Our survey drone's camera lies lens-down on a flat foam board, and two of these pieces, one on each long side, must keep it from shifting. That makes 6,000 a year.

Take the lens axis and the board's top as datum. The camera is 60 mm wide, 110 mm long and 38 mm high, and weighs 350 g. The ring round its lens, 54 mm across, sits 8 mm deep in a hole of the same size in the board, which stops the camera lengthwise. The board ends 55 mm from the lens axis on the nearer side. On one long side, a dial and a button stick out 2.5 mm, from 26 mm above the board upward, and must stay usable. Two straps run over the camera and down through 20 mm long slits in the board, 4 to 8 mm inside its edges, centred 42 mm either side of the lens. The slits must stay free.

A hard landing doubles the camera's weight. The customer takes the camera out daily and doesn't want it scratched.

Soft PE foam at 30 kg/m³ holds the camera without marking it. Twice the camera's weight pushed sideways is 7 N on a face of 84 x 25 mm, about 3 kPa, so the foam hardly gives. Each piece is glued to the board over its whole underside, about 1,680 mm², where the same 7 N makes about 4 kPa of shear. The 1 mm squeeze described below loads this joint more, and for as long as the camera is in: the foam pushes back with roughly 10 to 20 kPa on its face, or 20 to 40 N, which makes 12 to 24 kPa of shear. Together that is up to about 28 kPa, which the glue must bear without creeping. The glue must be one made for polyethylene, which common glues hardly grip.

The flat face stands 29 mm from the lens axis, 1 mm inside the camera's side, so each piece is squeezed by 1 mm and the camera sits without play. It still lifts out by hand.

The height is 25 mm, which leaves the dial and button free by 1 mm. The 84 mm length steadies most of the 110 mm body and reaches under half of each strap's width, so the straps press the foam down as well.

The back is an arc of 55 mm radius about the lens axis. It uses the board's full depth on the nearer side and ends flush with its edge. The slits there come no nearer to the lens than 47 mm across and 32 mm along, which is 57 mm from its axis, so the arc leaves them free by about 2 mm. The outline is the same at every height, so the piece is laser-cut from 25 mm sheet without tooling.

CAD program (build123d, mm):

```python
"""Camera chock. The camera is wedged between two of these round-backed foam blocks."""

from build123d import *

CAMERA = (60, 110, 38)
CHOCK_R, CHOCK_W, CHOCK_T, CHOCK_SQUEEZE = 55, 84, 25, 1

with BuildPart() as chock:
    with BuildSketch() as plan:
        Circle(CHOCK_R)
        with Locations((CAMERA[0] / 2 - CHOCK_SQUEEZE, 0)):
            Rectangle(CHOCK_R, CHOCK_W, align=(Align.MIN, Align.CENTER), mode=Mode.INTERSECT)
        fillet(plan.vertices().filter_by(lambda v: abs(v.Y) > 1), 2)
    extrude(amount=CHOCK_T)

result = chock.part
```
